A spring rod in a circuit breaker is driven by a crank on the cam shaft. This pin joins the two.
- Crank: S355 plate, 8 mm thick, with a 14 mm hole. The pin is fixed in it for good and may not stand out on the inboard side.
- Rod: its eye is 10 mm wide with a 14 mm bore, centred 21 mm outboard of the crank's outer face. It turns once round the pin in each operation.
- The rod is pushed on from the outboard end at assembly, and must come off again for service.
- Load: up to 1350 N across the pin, at the middle of the eye.
- Greased, indoors, 10,000 operations.
- Quantity: 1,500 a year.

This is a cantilever: 1350 N acts 21 mm from the crank's face. The 14 mm shank there sees 1350 x 21 / 269 = 105 MPa, under a third of what S355 yields at. The same steel as the crank's welds to it without trouble, so the pin is welded in and zinc-plated afterwards.

It is turned from bar. Between crank and rod stands a 20 mm collar, 15.9 mm long. One shoulder squares the pin against the plate for welding; the other keeps the rod's eye at its distance.

The journal is 13.9 mm across, 0.1 mm under the eye's bore, and 10.2 mm long, which gives the eye 0.2 mm of side play. Its bearing pressure is 1350 / (13.9 x 10) = 9.7 MPa, low for a greased joint. Beyond it, a groove 12 mm across takes a snap-on retaining clip, so the rod comes off without disturbing the weld.

CAD program (CadQuery, mm):

```python
"""Crank pin. Along z, outboard from the crank's inboard face, so that the crank's outer face is z = 8; a groove for a DIN 6799 clip 12 keeps the spring rod on."""

import cadquery as cq

PLAY = 0.1  # a running pin is this much under its hole
CRANK_X = -122
SPRING_X = -143

result = (
    cq.Workplane("XY")
    .circle(14 / 2)
    .extrude(8)
    .faces(">Z")
    .workplane()
    .circle(20 / 2)
    .extrude(CRANK_X - SPRING_X - 5.1)
    .faces(">Z")
    .workplane()
    .circle((14 - PLAY) / 2)
    .extrude(10.2)
    .faces(">Z")
    .workplane()
    .circle(12 / 2)
    .extrude(1.35)
    .faces(">Z")
    .workplane()
    .circle((14 - PLAY) / 2)
    .extrude(2)
    .faces("<Z or >Z")
    .edges()
    .chamfer(0.4)
)
```
